Two 20 x 42 x 12 ball bearings sit on one 20 mm shaft in a robot wrist, and something has to keep their inner rings apart. The facing sides of the rings are 18.5 mm apart. The inner rings are 27 across at the face, and the outer rings begin at 35. The part turns with the shaft at up to 2,600 rpm, in grease.

An M6 screw in the shaft's end clamps the whole stack, with up to about 16 kN. There are two such shafts in each robot, which makes 6,000 a year. On one of them a fixed land in the housing, 18.46 mm wide, stands between the two outer rings.

A plain sleeve does this, turned from C45 tube and cut to 18.5 ±0.02 mm. Its length sets the bearings' distance, so the two end faces must be parallel. It must also stay longer than the 18.46 mm land: with a sleeve cut well short of that, the screw would pull the bearings tight against the land, through their balls.

The bore is 20.1, which slides over the shaft without centring on it. The outside is 26: it stays on the inner rings' faces and well clear of the outer rings. With 0.5 mm chamfers the end faces keep about 140 mm², so 16 kN presses them with some 115 MPa. C45 takes that without hardening. A thinner sleeve would save a few grams and raise the pressure for nothing.

The part in build123d (millimetres):

```python
"""Bearing spacer."""

import itertools
import math
from typing import NamedTuple
from build123d import *

SHIM = 0.5  # picked from 0.3 to 0.7 when the gears are set
BEARINGS = {"6901": (12, 24, 6), "6902": (15, 28, 7), "6804": (20, 32, 7), "6004": (20, 42, 12), "6807": (35, 47, 7),
            "6010": (50, 80, 16), "6912": (60, 85, 13), "6822": (110, 140, 16), "22206": (30, 62, 25)}
NEEDLES = {"HK2012": (20, 26, 12), "HK2216": (22, 28, 16)}
SPLINE_TIP = -0.2
SPLINE_BORE = -2.5
SPLINE_MODULE = 0.8
SPLINE_PLAY = 0.06
GLAND_WIDE = 4


def point(axis, level, at=(0, 0)):
    """The point at this level along the axis; at gives the other two coordinates, in the order x, y, z."""
    u, v = at
    return Vector({"X": (level, u, v), "Y": (u, level, v), "Z": (u, v, level)}[axis])


def stand(axis, level, at=(0, 0), way=1, turn=0):
    """The place of a round piece whose own z points along (way 1) or against (-1) the axis."""
    return Plane(point(axis, level, at), x_dir=point(axis, 0, (1, 0)), z_dir=point(axis, way)).location * Rot(0, 0, turn)


def polar(radius, angle, centre=(0, 0)):
    return centre[0] + radius * math.cos(math.radians(angle)), centre[1] + radius * math.sin(math.radians(angle))


class Seat(NamedTuple):
    """A round cut from mouth to floor. cored: open before the cut; island: left standing; fit: finished, with a lead-in."""
    name: str
    axis: str
    mouth: float
    floor: float
    d: float
    at: tuple = (0, 0)
    cored: float = 0
    fit: bool = False
    island: float = 0


class Flat(NamedTuple):
    """A face or pocket milled from mouth to floor, within an outline drawn round circles (u, v, radius). cored: cast open, with stock."""
    name: str
    axis: str
    mouth: float
    floor: float
    circles: list
    cored: bool = False


class Track(NamedTuple):
    """An O-ring groove that isn't round: its middle runs round circles (u, v, radius)."""
    name: str
    axis: str
    mouth: float
    floor: float
    circles: list


class Holes(NamedTuple):
    """Holes from mouth to floor. kind: drill, flat (a counterbore), ream or tap; frame: for holes on a slant; tip: the drill's angle."""
    name: str
    axis: str
    mouth: float
    floor: float
    d: float
    spots: list
    kind: str = "drill"
    pitch: float = 0
    frame: Location = None
    tip: float = 140


class Splined(NamedTuple):
    """A step of a shaft or of a bore that carries a spline."""
    d: float
    long: float


class Round(NamedTuple):
    """A turned piece along z from 0: steps (diameter, length), grooves outside and recesses inside (diameter, z, width), threads (d, pitch, from, to)."""
    outside: list
    inside: list = ()
    grooves: list = ()
    threads: list = ()
    edge: float = 0.5
    recesses: list = ()

    @property
    def length(self):
        return sum(length for _, length in self.outside)

    def splines(self, inside=False):
        """Nominal size, from and to of each."""
        sizes, less = (self.inside, SPLINE_BORE) if inside else (self.outside, SPLINE_TIP)
        ends = itertools.accumulate(length for _, length in sizes)
        return [(round(step.d - less), end - step.long, end) for step, end in zip(sizes, ends) if isinstance(step, Splined)]


def width(bearing):
    return (BEARINGS | NEEDLES)[bearing][2]


def spline_teeth(size):
    """Their number, and their profile shift."""
    teeth, rest = divmod(round((size + SPLINE_TIP) / SPLINE_MODULE, 3) - 2, 1)
    return int(teeth), round(rest / 2, 3)


BIG_MITRE, SMALL_MITRE = (2.5, 28, 10, 38, 56, 44, 61), (2.5, 20, 10, 18, 28, 16.5, 37)
(NUT_SEAT, BIG_HEEL), (MITRE_TOE, SMALL_HEEL) = BIG_MITRE[5:], SMALL_MITRE[5:]
SIDE_FLOOR = -78
SMALL_BACK = SMALL_HEEL + SHIM
OUTER_BEARING = 2 - SIDE_FLOOR - width("6004")
SPACER_LONG = OUTER_BEARING - SMALL_BACK - width("6004")
BEARING_SPACER = Round([(26, SPACER_LONG)], [(20.1, SPACER_LONG)])


def outline(*corners):
    """A face through corners (u, v) or (u, v, radius)."""
    with BuildSketch() as face:
        with BuildLine():
            Polyline([c[:2] for c in corners], close=True)
        make_face()
        for u, v, radius in (c for c in corners if len(c) == 3):
            fillet(face.vertices().sort_by_distance((u, v, 0))[0], radius)
    return face.sketch


def tangents(circles):
    """The straight runs of a belt laid anticlockwise round circles (u, v, radius); a negative radius is a hollow."""
    runs = []
    for a, b in zip(circles, [*circles[1:], circles[0]]):
        out = math.degrees(math.atan2(b[1] - a[1], b[0] - a[0]) - math.acos((a[2] - b[2]) / math.dist(a[:2], b[:2])))
        runs.append((polar(a[2], out, a), polar(b[2], out, b)))
    return runs


def belt(*circles):
    """The face inside such a belt."""
    runs = tangents(circles)
    with BuildSketch() as face:
        with BuildLine():
            for (start, end), (onward, _) in zip(runs, runs[1:] + runs[:1]):
                Line(start, end)
                if math.dist(end, onward) > 1e-6:
                    TangentArc(end, onward, tangent=Vector(end) - Vector(start))
        make_face()
    return face.sketch


def slab(sketch, axis, start, end, edge=0, draft=0, heel=0, mode=Mode.ADD):
    """Extrudes a sketch along the axis, narrowing by draft; edge rounds its end, heel its start."""
    face = sketch.face()
    with BuildPart() as part:
        extrude(face if face.normal_at().Z > 0 else -face, abs(end - start), taper=draft)
        for radius, level in ((edge, -1), (heel, 0)):
            if radius:
                fillet(part.faces().sort_by(Axis.Z)[level].edges(), radius)
    plane = {"X": Plane.YZ, "Y": Plane.XZ, "Z": Plane.XY}[axis]
    solid = part.solid() if plane.z_dir.dot(point(axis, end - start)) > 0 else part.solid().mirror(Plane.XY)
    add(solid.moved(Pos(point(axis, start)) * plane.location), mode=mode)


def turned(profile, axis="Z", at=(0, 0), mode=Mode.ADD, seam=0):
    """Revolves a profile of (radius, level) or (radius, level, fillet) about the axis."""
    add(Solid.revolve(Plane.XZ * outline(*profile).face(), 360, Axis.Z).moved(stand(axis, 0, at, turn=seam)), mode=mode)


def drum(d, start, end, axis="Z", at=(0, 0), bore=0, mode=Mode.ADD):
    turned([(bore / 2, start), (d / 2, start), (d / 2, end), (bore / 2, end)], axis, at, mode)


LEAD_IN = 0.6


def drilled(holes):
    """Diameter and full depth of the drill that comes before a tap or reamer."""
    deep = abs(holes.mouth - holes.floor)
    return {"tap": (round(holes.d - holes.pitch, 2), deep + 2 * holes.pitch), "ream": (holes.d - 0.15, deep + 1)}.get(holes.kind, (holes.d, deep))


def hole_cutter(holes):
    deep, (d, full) = abs(holes.mouth - holes.floor), drilled(holes)
    tip = 0 if holes.kind == "flat" else d / 2 / math.tan(math.radians(holes.tip / 2))
    if holes.kind == "ream":
        deep = full
    step = [(d / 2, -deep), (d / 2, -full)] if full > deep else []
    return Solid.revolve(Plane.XZ * outline((0, 0), (holes.d / 2, 0), (holes.d / 2, -deep), *step, (0, -full - tip)).face(), 360, Axis.Z)


def cutters(cut):
    """The solids that a seat, a face or a set of holes takes away."""
    way = 1 if cut.mouth > cut.floor else -1
    if isinstance(cut, Holes):
        cutter = hole_cutter(cut)
        return [cutter.moved((cut.frame or Location()) * stand(cut.axis, cut.mouth, spot, way)) for spot in cut.spots]
    with BuildPart() as cutter:
        if isinstance(cut, Flat):
            slab(belt(*cut.circles), cut.axis, cut.floor, cut.mouth)
        elif isinstance(cut, Track):
            outer, inner = [belt(*[(u, v, radius + side * GLAND_WIDE / 2) for u, v, radius in cut.circles]) for side in (1, -1)]
            slab(outer - inner, cut.axis, cut.floor, cut.mouth)
        else:
            r = cut.d / 2
            mouth = [(r, cut.mouth - way * LEAD_IN), (r + LEAD_IN, cut.mouth)] if cut.fit else [(r, cut.mouth)]
            turned([(cut.island / 2, cut.floor), (r, cut.floor), *mouth, (cut.island / 2, cut.mouth)], cut.axis, cut.at)
    return cutter.solids()


def machine(cuts):
    """Takes the faces, then the seats, then the holes off the piece that is being built."""
    for kind in ((Flat, Track), Seat, Holes):
        solids = [solid for cut in cuts if isinstance(cut, kind) for solid in cutters(cut)]
        if solids:
            add(solids, mode=Mode.SUBTRACT)


def steps(sizes):
    """The corners (radius, z) of stepped diameters."""
    points, z = [], 0
    for d, length in sizes:
        points += [(d / 2, z), (d / 2, z + length)]
        z += length
    return points


def section(piece):
    """Half the section of a turned piece, up the outside and down the inside, with its outer corners chamfered."""
    sharp = [Vector(p) for p in steps(piece.outside) + steps(piece.inside or [(0, piece.length)])[::-1]]
    points = []
    for a, b, c in zip(sharp[-1:] + sharp, sharp, sharp[1:] + sharp[:1]):
        if b.X > 0 and (b - a).cross(c - b).Z > 0:
            size = min(piece.edge, 0.45 * (b - a).length, 0.45 * (c - b).length)
            points += [b + (a - b).normalized() * size, b + (c - b).normalized() * size]
        else:
            points.append(b)
    return [(p.X, p.Y) for p in points]


def flank(module, teeth, backlash, shift=0, depths=(1.25, 1)):
    """An involute flank from root to tip: radius, and degrees from the tooth's middle."""
    pitch, pressure = module * teeth / 2, math.radians(20)
    base, root, tip = pitch * math.cos(pressure), pitch + (shift - depths[0]) * module, pitch + (shift + depths[1]) * module

    def half(radius):
        slope = math.acos(min(1, base / radius))
        return math.degrees(((math.pi / 2 + 2 * shift * math.tan(pressure)) * module - backlash) / (2 * pitch) + math.tan(pressure) - pressure - math.tan(slope) + slope)

    low = max(base, root)
    return [(r, half(r)) for r in [root] * (base > root) + [low, (low + tip) / 2, tip]]


def cut_teeth(module, teeth, shift, backlash, start, end):
    """Cuts the gaps between the teeth."""
    side, pitch, overrun = flank(module, teeth, backlash, shift, (1.25, 1.05)), 360 / teeth, 0.2
    with BuildSketch(Plane.XY.offset(start - overrun), mode=Mode.PRIVATE) as gap:
        with BuildLine():
            lower, upper = [polar(r, a) for r, a in side], [polar(r, pitch - a) for r, a in side]
            ThreePointArc(*lower[-3:])
            ThreePointArc(*upper[-3:])
            Polyline(*lower[-3::-1], *upper[:-2])
            Polyline(lower[-1], polar(side[-1][0] + 1, pitch / 2), upper[-1])
        make_face()
    add([Solid.extrude(gap.sketch.face().rotate(Axis.Z, k * pitch), (0, 0, end - start + 2 * overrun)) for k in range(teeth)], mode=Mode.SUBTRACT)


def broached(size):
    """The corners of the broach for a hub's spline."""
    teeth, shift = spline_teeth(size)
    side = flank(SPLINE_MODULE, teeth, 0, shift, (0.55, 1.15))
    return [polar(r, 360 * k / teeth + a) for k in range(teeth) for r, a in [(r, -a) for r, a in side] + side[::-1]]


def broach(size, start, end):
    """Cuts a hub's spline."""
    add(Solid.extrude(Face(Wire.make_polygon([(x, y, start) for x, y in broached(size)])), (0, 0, end - start)), mode=Mode.SUBTRACT)


piece = BEARING_SPACER
cuts = ()

with BuildPart() as part:
    turned(section(piece))
    for d, z, wide in piece.grooves:
        drum(d + 10, z, z + wide, bore=d, mode=Mode.SUBTRACT)
    for d, z, wide in piece.recesses:
        drum(d, z, z + wide, mode=Mode.SUBTRACT)
    for size, start, end in piece.splines():
        cut_teeth(SPLINE_MODULE, *spline_teeth(size), SPLINE_PLAY, start, end)
    for spline in piece.splines(inside=True):
        broach(*spline)
    machine(cuts)

result = part.part
```
